- Needed: 36 a year, for robot joints.
- It carries the motor's magnets, drives the gear and takes the brake, at up to 3,030 rpm and 3.9 N m.
- Datum: the gear end; positions along the axis in mm.
- 0 to 15: gear hub, bore 22, pressed on.
- 18.5 to 22.5: a rubber lip seal for a 24 mm shaft.
- 23 to 30 and 58 to 65: ball bearings, bore 25.
- 35.5 to 52.5: magnet ring, bore 51, bonded on from the gear end.
- From 65: collar, disc springs and brake star, pressed together with 520 N. A 25 mm circlip, 1.2 thick, holds them, with its outer face at 75.9.
- 75.9 to 79.9: encoder ring, bore 25, bonded.
- 76.4 to 80.4: inside the end, a bearing 21 across and 4 wide, which must float.
- A 16 mm tube passes through the whole shaft and turns slowly.

A rubber lip runs on this shaft at 3,030 rpm, and bearings are pressed onto it. I turn it from C45 bar, harden the seal track and grind the seats.

The bore is 18, which leaves 1 mm round the inner tube. The thinnest driven section is the gear seat, 22.035 over 18. At 3.9 N m it sees about 3.4 MPa in torsion, so fits and not strength set the diameters.

These grow from the gear end, 22, 24 and 25, so that hub, seal and front bearing slide on in turn. Necks of 27.8 give both bearings a shoulder. The magnet seat is 50.94 for its bond, with a 54 mm rim behind it as a stop.

The circlip's groove is 23.9 across and 1.3 wide. Its flank carries the springs' 520 N on 43 mm², or 12 MPa. The last 4.5 mm are bored to 21.01 for the floating bearing, which leaves a 2 mm wall. That is why the encoder ring is bonded there: a press fit would close the seat.

The model, in CadQuery:

```python
"""Large rotor shaft. It turns about z, and its gear end lies at z = -50: a position in the brief is z + 50."""

import cadquery as cq

LEAD_IN = 0.3  # chamfer on turned edges
BOND = 0.06  # room for adhesive, on the diameter
PRESS = 0.02  # interference of a press fit

PIN_D = 3
PIN_HEIGHT = 3.5
STAR_T = 2
CODE_RING_T = 4
CLUTCH_SHIM = 0.5  # DIN 988, picked in steps of 0.1 to take up the stack's tolerance, and proved by the torque at which the star slips

# strain wave gear, catalogue size 25
wave_z0, wave_z1 = -50, -35

# rotor shaft, its bearings (6805) and its outer seal
bearing_bore, bearing_d, bearing_w = 25, 37, 7
journal = bearing_bore + PRESS / 2  # k5
seal_bore = 24
shaft_bore, wave_bore = 18, 22
wave_seat = wave_bore + 0.035  # pressed into the wave generator
front_z, rear_z, deck_z = -27, 8, 18  # under each bearing; rear face of the motor housing

# cable tube: carried in the rotor shaft's end
tube_bearing_d, tube_bearing_w = 21, 4
tube_bearing_seat = tube_bearing_d + PRESS / 2

# frameless motor
stack, rotor_bore, stack_z = 13, 51, -12.5

# brake and encoders
star_z = deck_z + PIN_HEIGHT + PIN_D / 2 - STAR_T
clutch_h = 1.2
shim_z = star_z + STAR_T + clutch_h
clip_t, groove_d, groove_w = 1.2, 23.9, 1.3  # DIN 471: it backs the shim
code_z = shim_z + CLUTCH_SHIM + clip_t
shaft_top = code_z + CODE_RING_T + 0.5

neck, magnets_top = bearing_bore + 2.8, stack_z + stack + 2
magnet_seat, collar = rotor_bore - BOND, rotor_bore + 3
floor = shaft_top - tube_bearing_w - 0.5  # the tube's bearing floats in this seat
low_step = (journal - seal_bore) / 2  # a low step is all chamfer

c = LEAD_IN
section = [
    # gear end and wave generator seat
    (shaft_bore / 2, wave_z0 + c),
    (shaft_bore / 2 + c, wave_z0),
    (wave_seat / 2 - c, wave_z0),
    (wave_seat / 2, wave_z0 + c),
    (wave_seat / 2, wave_z1),
    # outer seal
    (seal_bore / 2 - c, wave_z1),
    (seal_bore / 2, wave_z1 + c),
    (seal_bore / 2, front_z - 0.5),
    # front journal
    (journal / 2, front_z - 0.5 + low_step),
    (journal / 2, front_z + bearing_w),
    (neck / 2 - c, front_z + bearing_w),
    (neck / 2, front_z + bearing_w + c),
    (neck / 2, stack_z - 2),
    # magnet seat and its collar
    (magnet_seat / 2 - c, stack_z - 2),
    (magnet_seat / 2, stack_z - 2 + c),
    (magnet_seat / 2, magnets_top),
    (collar / 2 - c, magnets_top),
    (collar / 2, magnets_top + c),
    (collar / 2, magnets_top + 1.5 - c),
    (collar / 2 - c, magnets_top + 1.5),
    (neck / 2, magnets_top + 1.5),
    # rear journal
    (neck / 2, rear_z - c),
    (neck / 2 - c, rear_z),
    (journal / 2, rear_z),
    (journal / 2, shaft_top - c),
    (journal / 2 - c, shaft_top),
    # seat of the tube's bearing
    (tube_bearing_seat / 2 + c, shaft_top),
    (tube_bearing_seat / 2, shaft_top - c),
    (tube_bearing_seat / 2, floor),
    (shaft_bore / 2 + c, floor),
    (shaft_bore / 2, floor - c),
]

body = cq.Workplane("XZ").polyline(section).close().revolve(360, (0, 0, 0), (0, 1, 0))

groove = (
    cq.Workplane("XY", origin=(0, 0, code_z - groove_w))
    .circle(bearing_d / 2)
    .circle(groove_d / 2)
    .extrude(groove_w)
)

result = body.cut(groove)
```
